A tracked robot carries its battery low in the nose, across two floor tubes. This part supports the battery and stops it from sliding forward or back. Datum: midway between the tubes, at the height of their tops; x forward, y sideways.

- Battery: 150 (x) x 310 (y) x 150 mm, 9.65 kg, on foam pads squeezed to 2 mm.
- Tubes: centred at x = ±40, 30 mm wide, reaching y = ±185.
- Nut heads, 10 mm across and 2 mm high, stand on the tubes at x = ±40, y = ±172.
- Two straps hold the battery down and sideways. Their feet are screwed onto these heads and reach from y = 156 to 183 on each side.
- The battery's plug starts 39 mm above its underside, on the rear face.
- The sloping nose is 81 mm ahead of the datum at tube height and leans away above.
- Shocks of 2.5 g.
- 60 a year, inside a closed hull.

The battery needs a floor and two stops, so one 2 mm sheet of 5052 is laser-cut and folded up at front and back. The lips stand 152 mm apart inside, which leaves 1 mm at each face of the battery. They rise 28 mm above the tubes, well below the plug.

At 2.5 g the battery pushes with 237 N. At the top of a lip that gives 237 x 26 / (366 x 2² / 6) = 25 MPa at the bend, which 5052 takes easily.

The cradle has no screws of its own. Four 10.5 mm holes drop over the nut heads and locate it. The sheet is as thick as the heads are high, so the straps' feet lie on both and keep it down. It is 366 mm wide, which puts metal under the whole length of each foot. The sides stay open, since the straps already hold the battery there.

The part in FreeCAD (millimetres):

```python
"""Battery cradle. It lies on two floor tubes, located by their rivet nuts' heads and kept down by the straps' feet.
Drawn where it stands in the robot: the brief's datum is at x = 395, y = 0, z = 197 here."""

import FreeCAD as App
import Part
from FreeCAD import Vector

BOTH = (1, -1)
SKIN = 2
BEND_R = 2
FLOOR_Z = 175
TUBE = (30, 20)
GASKET_HOLE = 10.5
SILL_TOP = FLOOR_Z + SKIN + TUBE[1]
BATTERY_TUBES = (355, 435)
STRAP_SCREW_Y = 172
BATTERY_SIZE = (150, 310, 150)
BATTERY_X = sum(BATTERY_TUBES) / 2
STRAP_FOOT = 27
CRADLE_LIP = 28


def rounded_block(half_x, half_y, bottom, height, radius):
    """A block centred on the battery, with its two long bottom edges rounded."""
    block = Part.makeBox(2 * half_x, 2 * half_y, height, Vector(BATTERY_X - half_x, -half_y, bottom))
    edges = [e for e in block.Edges
             if abs(e.CenterOfMass.z - bottom) < 0.01 and abs(e.CenterOfMass.x - BATTERY_X) > half_x - 0.01]
    return block.makeFillet(radius, edges)


STRAP_HALF = BATTERY_SIZE[1] / 2 + 1
CRADLE_HALF = BATTERY_SIZE[0] / 2 + 1 + SKIN
STRAP_SCREWS = [(x, s * STRAP_SCREW_Y) for x in BATTERY_TUBES for s in BOTH]

half_length = STRAP_HALF + STRAP_FOOT
outside = rounded_block(CRADLE_HALF, half_length, SILL_TOP, CRADLE_LIP, BEND_R + SKIN)
inside = rounded_block(CRADLE_HALF - SKIN, half_length + 1, SILL_TOP + SKIN, CRADLE_LIP, BEND_R)
cradle = outside.cut(inside)

for x, y in STRAP_SCREWS:
    cradle = cradle.cut(Part.makeCylinder(GASKET_HOLE / 2, SKIN + 2, Vector(x, y, SILL_TOP - 1)))

result = cradle
Part.show(result)
```
